Design the flap over the filling well on top of a floor robot. Measured along its slope from the flap's rear edge line, the opening runs from 8 mm behind to 316.5 mm ahead and is 491 mm wide; its front edge is an arc of 562.5 mm radius that runs into the straight sides by arcs of 187.5 mm. Two hinge ears, 8 mm thick, are bonded to the underside 192 mm each side of the middle, from 24 to 130 mm ahead of the datum. Shut, the flap rests on two rubber buffers 274 mm ahead and 70 mm each side. It is opened by hand several times a shift, is wetted by spills and cleaning agents, and must bear a hand leaning on it with 100 N. One per robot, 300 a year.

A flat flap needs no mould, so I cut it from 6 mm ABS sheet on a router. A laser would melt and char the edge, and ABS gives off poisonous fumes when it burns. ABS stands the water and cleaners, and it bonds well to ears of the same plastic.

The outline follows the opening with a gap of 2.5 mm at front and sides, which makes it 486 mm wide and 314 mm long. The rear keeps the full 8 mm, because the tail swings down there as the flap opens.

For the thickness I take a strip 200 mm wide between the ears, 385 mm apart. With 100 N in its middle it sees 100 × 385 / 4 over 1,200 mm³, or 8 MPa, well below what ABS bears. The flap still weighs under 1 kg, so one hand lifts it.

There is no handle to catch a sleeve or a cloth. A shallow arc, about 80 mm wide and 12 mm deep, is cut out of the front edge for the fingers.

CAD program (FreeCAD, mm):

```python
"""Lid."""

import math
import FreeCAD as App
import Part
from FreeCAD import Vector

Z = Vector(0, 0, 1)
LID_L = 314
LID_HALF = 243
LID_T = 6
LID_NOSE_R = 560
LID_CHEEK_R = 185
FINGER_NOTCH = (86, 12)


def arcs(points, radii):
    """A closed wire, anticlockwise through points; each side bulges at its radius, or is straight."""
    edges = []
    for a, b, r in zip(points, [*points[1:], points[0]], radii):
        if r:
            bulge = (b - a).cross(Z).normalize() * (r - math.sqrt(r * r - (b - a).Length ** 2 / 4))
            edges.append(Part.Arc(a, (a + b) * 0.5 + bulge, b).toShape())
        else:
            edges.append(Part.LineSegment(a, b).toShape())
    return Part.Wire(edges)


def lid_outline(gap, rear_gap, long=LID_L):
    nose, corner = Vector(0, LID_NOSE_R - long, 0), 10 + gap
    cheek = Vector(LID_HALF - LID_CHEEK_R, nose.y - math.sqrt((LID_NOSE_R - LID_CHEEK_R) ** 2 - (LID_HALF - LID_CHEEK_R) ** 2), 0)
    right = [
        cheek + (cheek - nose).normalize() * (LID_CHEEK_R + gap),
        Vector(LID_HALF + gap, cheek.y, 0),
        Vector(LID_HALF + gap, rear_gap - corner, 0),
        Vector(LID_HALF + gap - corner, rear_gap, 0),
    ]
    radii = [LID_CHEEK_R + gap, None, corner]
    return arcs([*right, *(Vector(-p.x, p.y, 0) for p in right[::-1])], [*radii, None, *radii[::-1], LID_NOSE_R + gap])


notch_r = (FINGER_NOTCH[0] ** 2 / 4 + FINGER_NOTCH[1] ** 2) / (2 * FINGER_NOTCH[1])
lid = Part.Face(lid_outline(0, 0)).extrude(Z * -LID_T)
notch = Part.makeCylinder(notch_r, LID_T, Vector(0, FINGER_NOTCH[1] - LID_L - notch_r, -LID_T))
lid = lid.cut(notch)

result = lid
Part.show(result)
```
